The carriage of a sampling arm hangs on two upright cheeks. This part ties their feet together and takes the pull of the drive chain. The datum is the carriage's middle, at the height of the cheeks' lower edges.

- Cheeks: 12 mm thick, from 50 to 62 mm on each side of the middle. Their lower edges have M6 threads 15 mm deep, 60 mm before and behind the middle.
- A toothed plate, 4 mm thick and 67.5 mm long, is welded on top, 31 mm to one side. It holds the chain 24 mm above the datum.
- A clip over the chain is fixed from above by two M6 screws, 20 mm before and behind the middle and 5 mm to the other side. They reach 7 mm into this part.
- Chain pull: up to 800 N, both ways along the jib.
- Rollers begin 110 mm before and behind the middle.
- Outdoor use; 120 a year.

A flat plate under both cheeks does the whole job. It is laser cut from 8 mm S235, 180 × 140 mm with rounded corners, and painted after the toothed plate is welded on.

The thickness comes from the clip: its two M6 screws reach 7 mm in, and 8 mm of plate gives them full thread without nuts underneath, where they would hang toward the load of grain. The chain pulls 24 mm above the plate, so 800 N tips it with 19 N·m. Over the 120 mm between the screw rows that is only 160 N a row.

Four 6.6 mm holes, 120 mm apart along the jib and 112 mm across, match the cheeks' threads. The plate extends 8 mm beyond the cheeks' outer faces, which leaves metal round the holes. Lengthwise it ends 20 mm short of the rollers.

The model, in build123d:

```python
"""Retainer. Its underside is z = 0, so the brief's datum lies in its top face, at z = 8. x runs along the jib; the toothed plate stands at y = -31."""

from build123d import *

THICK = 12
CLEAR = {4: 4.5, 5: 5.5, 6: 6.6, 8: 9, 10: 11, 12: 13.5, 16: 17.5}  # clearance holes
CHEEK_Y = 50
RETAINER_BOLTS = (-60, 60)
RETAINER_L = 180
RETAINER_T = 8
CLIP_SCREWS = (-20, 20)
CLIP_Y = 5


def holes(points, diameter):
    """Round holes in the sketch that is open."""
    with Locations(*points):
        Circle(diameter / 2, mode=Mode.SUBTRACT)


with BuildPart() as plate:
    with BuildSketch():
        RectangleRounded(RETAINER_L, 2 * (CHEEK_Y + THICK + 8), 8)
        holes([(x, side * (CHEEK_Y + THICK / 2)) for x in RETAINER_BOLTS for side in (-1, 1)], CLEAR[6])
        holes([(x, CLIP_Y) for x in CLIP_SCREWS], 6)
    extrude(amount=RETAINER_T)

result = plate.part
```
